Two of these hold a 12 kg battery down in a low robot base, 400 a year. Heights are from the ground.

- The pack's top is at 169 mm; the deck above starts at 178 mm.
- The pack stands between two upright steel walls, 226 mm over their outer faces, with their edge at 173 mm. Raised crests on that edge leave a gap 34 mm wide for each strap.
- M5 threads in the outer faces at 160 mm height.
- Two foam pads, 8 mm thick when free and 160 mm apart, lie between strap and pack and should be squeezed by about 2 mm.
- Shipping knocks of 3 g upwards: 177 N for each strap.
- It comes off whenever the pack is changed.

Only 9 mm separate pack and deck, and the foam needs 6 of them. That leaves room for a thin strip and little else: 2 mm steel, 30 mm wide, with its underside at 175 mm and its top 1 mm below the deck.

Each pad passes on 88 N, 33 mm from a wall. That bends the strip by 88 x 33 = 2.9 N m, and on 20 mm³ this is 146 MPa. S235 takes it; a 1 mm strip would see four times as much.

The strip is laser cut and folded twice into a wide U, whose legs reach down outside the walls. The legs stand 226.6 mm apart inside, 0.3 mm clear on each side, so the strap slips over painted walls and the screws draw the legs in. The screws lie crosswise to the pull, and 5.5 mm holes take up folding error. Zinc plating suits a part that is handled often.

CAD program (CadQuery, mm):

```python
"""Battery strap."""

import cadquery as cq

LENGTH = 958.2
DECK_Z = 182
DECK_T = 4
FRAME_TOP = DECK_Z - DECK_T
WEB_T = 5
TUB_Y = 280
MIDDLE_Y = 54
STRAP_W = 30
STRAP_T = 2
STRAP_SCREW_Z = 160
STRAP_PLAY = 0.3  # at each leg, so that it slips over the coated bulkheads; its screws draw the legs in
CLEAR = {3: 3.4, 4: 4.5, 5: 5.5, 6: 6.6, 8: 9}

BULKHEAD_TOP = FRAME_TOP - WEB_T
STRAP_FRONT, STRAP_REAR = MIDDLE_Y - STRAP_PLAY - STRAP_T / 2, TUB_Y + STRAP_PLAY + STRAP_T / 2


def block(offset):
    """The block under the strap's middle line, grown by offset at the legs and the top, with its bends rounded."""
    front, rear = STRAP_FRONT - offset, STRAP_REAR + offset
    bottom, top = STRAP_SCREW_Z - 8, BULKHEAD_TOP + 3 + offset
    return (
        cq.Workplane("YZ")
        .polyline([(front, bottom), (front, top), (rear, top), (rear, bottom)])
        .close()
        .extrude(STRAP_W / 2, both=True)
        .edges("|X and >Z")
        .fillet(STRAP_T * 1.5 + offset)
    )


screw_holes = cq.Workplane("XZ").center(0, STRAP_SCREW_Z).circle(CLEAR[5] / 2).extrude(-LENGTH)

strap = block(STRAP_T / 2).cut(block(-STRAP_T / 2)).cut(screw_holes)

result = strap
```
